- Needed: 4,000 a year, two per ladder.
- It joins the tops of a tubular loop's two legs and carries the swivel on which the loop hangs from the boat.
- Datum: swivel axis, on the plate's inner face.
- Legs: 22.2 mm stainless tube, centres 36.5 mm either side, tops 38 mm above the axis. The legs' inner sides must be flush with the plate's inner face.
- Swivel: a 26 mm trunnion enters 4.2 mm. A 10 mm shoulder bolt with M8 thread runs through its middle, the shoulder ending 4.5 mm deep; nut on the outside.
- Angle stop: a bolt with an 8 mm shoulder, 33 mm from the axis, with three positions 20 degrees apart, the middle one straight below. Its shoulder enters 7 mm.
- Loads: 7 kN on the trunnion, 4 kN on the stop bolt.
- Salt water. Welding is by hand.

Everything here is shear and bearing in one flat piece, so it is a length of 82.5 x 8 mm flat bar in 316, which can be welded to the legs without a corrosion mismatch.

The saw cuts both ends at 45 degrees. The plate is 63.8 mm wide at the inner face and 47.8 mm at the outer, so it nests between the round legs. Plate and legs then lie flat on one jig face, and the seams can be TIG welded from both sides.

The trunnion's seat is 26.3 mm across and 4.5 mm deep, and leaves a 3.5 mm floor for the swivel bolt to clamp on. It bears 7,000 / (26 x 4.2) = 64 MPa. The three stop holes and the swivel bolt's hole are all 8.1 mm. At a stop hole the bearing is 4,000 / (8 x 7) = 71 MPa. The bar reaches 44.5 mm below the axis, which leaves 7.5 mm under the lowest hole. Seat and holes are drilled in one set-up.

The part in FreeCAD (millimetres):

```python
"""Head plate. The origin is on the swivel axis, at the outer face. The top face, at z = 8, is the inner one, with the trunnion's seat. The mitres nest between the legs, and are welded on both sides."""

from math import cos, radians, sin, sqrt

import FreeCAD as App
import Part
from FreeCAD import Vector

TUBE_D, BEND_R = 22.2, 36.5  # 7/8 in tube; the legs of a loop are two radii apart
HEAD_H, HEAD_T, SWIVEL_DROP = 82.5, 8, 38  # 3 1/4 in flat bar
STOP_R, STOP_STEP, HEAD_HOLE = 33, 20, 8.1
TRUNNION_D = 26
TRUNNION_PLAY = 0.3
SEAT_DEPTH = 4.5
TUBE_R = TUBE_D / 2
CROWN_X = BEND_R + TUBE_R  # the outside of a leg
HEAD_HALF = CROWN_X - sqrt(2) * TUBE_R  # mitres of 45 degrees from here touch both legs
STOP_HOLES = [(STOP_R * sin(radians(k * STOP_STEP)), -STOP_R * cos(radians(k * STOP_STEP))) for k in (-1, 0, 1)]

profile = Part.makePolygon([
    Vector(-HEAD_HALF, SWIVEL_DROP, HEAD_T),
    Vector(HEAD_T - HEAD_HALF, SWIVEL_DROP, 0),
    Vector(HEAD_HALF - HEAD_T, SWIVEL_DROP, 0),
    Vector(HEAD_HALF, SWIVEL_DROP, HEAD_T),
    Vector(-HEAD_HALF, SWIVEL_DROP, HEAD_T),
])
plate = Part.Face(profile).extrude(Vector(0, -HEAD_H, 0))

seat = Part.makeCylinder((TRUNNION_D + TRUNNION_PLAY) / 2, SEAT_DEPTH, Vector(0, 0, HEAD_T - SEAT_DEPTH))
plate = plate.cut(seat)
for x, y in [(0, 0)] + STOP_HOLES:
    plate = plate.cut(Part.makeCylinder(HEAD_HOLE / 2, HEAD_T, Vector(x, y, 0)))

result = plate
Part.show(result)
```
